While someone works under a tipped cargo bed, this part keeps the bed from coming down. It turns on an 8 mm pin in a fork 21 mm wide, with the pin 15 mm above a subframe rail. Stowed, it lies in the 40 mm between that rail and the bed's runner, with 400 mm free ahead of the pin, and rests on a 5 mm high foot 279 mm from the pin.

In use the runner slopes at 40°, and its underside is 301 mm from the pin, measured square to it. The part must swing past square by 5° and lean on a 20 mm high cleat, whose face is 36 mm beyond the square line. It carries up to 2.4 kN lengthwise, outdoors; 3,000 are needed a year.

The load is a push along a short strut, so a sawn piece of 20 x 20 x 1.5 mm S235 box tube is enough: 2,400 N over about 105 mm² is 23 MPa. Leaning 5°, the square end bears on one edge, 10 mm off the tube's axis. That bends the tube by 24 N·m and adds about 41 MPa, which makes 64 MPa against a yield point of 235 MPa. Its 20 mm width leaves 0.5 mm each side in the fork.

Length is what matters. From the pin to the working end is 299 mm, so the end's corners sweep a radius of 299.2 mm and pass under the runner at 301 mm. The bed then settles about 3 mm onto the prop, and the 5° lean makes the load press it against the cleat.

At the other end the tube runs 10 mm past the hole. Its corners sweep 14.1 mm and clear the rail 15 mm below the pin. One 8.5 mm cross hole, drilled in a jig, takes the pin. Stowed, the tube lies 15 mm below the runner. Black powder coat protects it.

The model, in CadQuery:

```python
"""Prop, along z about its mid-length: the pin's hole is at z = -144.5, the working end at z = +154.5."""

import cadquery as cq

THIN = 1.5
PLAY = 0.5
PROP_BAR = 20
PROP_L = 299
PIN_D = 8
EYE_D = PIN_D + PLAY
PROP_HOLES = [("YZ", (PROP_BAR / 2 - PROP_L) / 2, EYE_D)]


def box_section(w, h, wall, length):
    outer = cq.Workplane("XY").box(w, h, length).edges("|Z").fillet(2 * wall)
    inner = (
        cq.Workplane("XY")
        .box(w - 2 * wall, h - 2 * wall, length)
        .edges("|Z")
        .fillet(wall)
    )
    return outer.cut(inner)


length = PROP_L + PROP_BAR / 2
holes = PROP_HOLES

piece = box_section(PROP_BAR, PROP_BAR, THIN, length)
for plane, z, d in holes:
    piece = piece.cut(
        cq.Workplane(plane, origin=(0, 0, z)).circle(d / 2).extrude(PROP_BAR, both=True)
    )

result = piece
```
